- Purpose: close the service opening under a robot's base against dust and splashes, and come off for belt changes.
- Datum: the robot's turning axis, x forward; z = 0 is the floor plate below.
- Opening: x = −112 to 58, y = ±60, corners R20.
- Seat: at z = 6, in a recess that ends at x = 70.5 and y = ±71.5; the base's rear face is at x = −137. Behind x = −104 the base narrows to y = ±66, and its rounded lower edges end the seat at about y = ±64.
- M4 threads in the seat: (−55, ±64), (0, ±64), (−116, ±50), (54, ±59), (−119, 0), (63, 0).
- A foam gasket, held 1 mm thick by shims, lies between.
- A motor ends at z = 9. Nothing may touch the floor plate, button heads 2.2 mm high included.
- No load but the gasket's squeeze. 300 a year.

Height decides this plate. Of the 6 mm under the seat, the gasket takes 1 and the screw heads 2.2, which leaves 2.8 mm. A sheet 1.5 mm thick keeps the heads 1.3 mm off the floor plate; a 3 mm sheet would put them through it.

The outline is 195 × 140 mm with R10 corners. It overlaps the opening's straight sides by 10 to 14 mm for the gasket, and stays 1.5 mm inside the recess at the front and sides. Behind x = −104 a plain rectangle would not fit the narrower base: it would stick out 4 mm on each side, with foam that nothing presses. So the plate narrows to y = ±64 from x = −102 to the rear, which still leaves 6.6 mm of foam round the opening's corners. The gasket's designer is asked to give the foam the same outline.

The ten holes are 4.5 mm, plain clearance for M4. They stand no more than 63 mm apart, which helps a thin sheet to press the foam evenly.

The plate is flat, so it is laser-cut from 5052-H32 and needs no bend or machining. Tumbling breaks the cut edges before it is painted.

CAD program (CadQuery, mm):

```python
"""Bottom plate. It lies on z = 0 here; in the robot, its underside is at z = 3.5."""

import cadquery as cq


def grid(xs, ys):
    return [(x, y) for x in xs for y in ys]


def both(size, middle=0):
    return (middle - size, middle + size)


CLEAR = {3: 3.4, 4: 4.5, 5: 5.5, 6: 6.6, 8: 9, 10: 11}  # ISO 273 medium
BOTTOM_T = 1.5
BOTTOM_SCREWS = grid((-55, 0), both(64)) + grid([-116], both(50)) + grid([54], both(59)) + grid((-119, 63), [0])

front = (
    cq.Workplane("XY", origin=(-102, 0, 0))
    .box(171, 140, BOTTOM_T, centered=(False, True, False))
    .edges("|Z and >X").fillet(10)
    .edges("|Z and <X").fillet(3)
)

# narrower at the rear, as the base is
rear = (
    cq.Workplane("XY", origin=(-126, 0, 0))
    .box(100, 128, BOTTOM_T, centered=(False, True, False))
    .edges("|Z and <X").fillet(10)
)

result = (
    front.union(rear)
    .edges(cq.selectors.BoxSelector((-103, -65, -1), (-101, 65, BOTTOM_T + 1)))
    .fillet(2)
    .faces(">Z").workplane(origin=(0, 0, 0))
    .pushPoints(BOTTOM_SCREWS)
    .hole(CLEAR[4])
)
```
